Two parallel rails, 20 mm square with their centres 100 mm apart, carry the wheels of a small field mower, and this part must keep them from twisting where the axles sit. Each wheel pushes up with as much as 245 N at 105 mm outboard of its rail's centre, on one side or on both; the rails' tops are level and have a 6 mm slot for M5 nuts along the middle. Other plates stand upright against the rails' outer faces, 120 mm apart, so nothing may reach past these; mud and water are constant, and 40 pieces are needed a year.

The twist is 245 x 105 = 25.7 N m, and the plate has to carry it as bending from one rail to the other.

A flat plate does this with no fold or weld: 6061-T6, 5 mm thick, laser-cut to 70 x 118 mm. Two screws hold it to each rail, 50 mm apart. The weakest section runs through two 5.5 mm holes, where 59 mm of width is left. Its modulus of 246 mm³ gives 105 MPa, against a yield of about 240. In 3 mm plate the same section would see 290 MPa and bend for good.

The 118 mm length stays 1 mm inside each rail's outer face, clear of the upright plates. The corners are rounded to 5 mm, and the plate is tumbled and anodised.

The model, in build123d:

```python
"""Tie plate. Across both lower rails, above each pair of axles: it keeps the wheels from twisting them."""

from build123d import *

CLEAR = {3: 3.4, 4: 4.5, 5: 5.5, 6: 6.6, 8: 9}  # clearance holes by thread
PLATE = 5
INNER_Y = 50
TIE_L, TIE_W, TIE_HOLES = 70, 118, 50


def grid(dx, dy):
    return [(i * dx / 2, j * dy / 2) for i in (-1, 1) for j in (-1, 1)]


with BuildPart() as plate:
    with BuildSketch():
        RectangleRounded(TIE_L, TIE_W, 5)
        with Locations(*grid(TIE_HOLES, 2 * INNER_Y)):
            Circle(CLEAR[5] / 2, mode=Mode.SUBTRACT)
    extrude(amount=PLATE)

result = plate.part
```
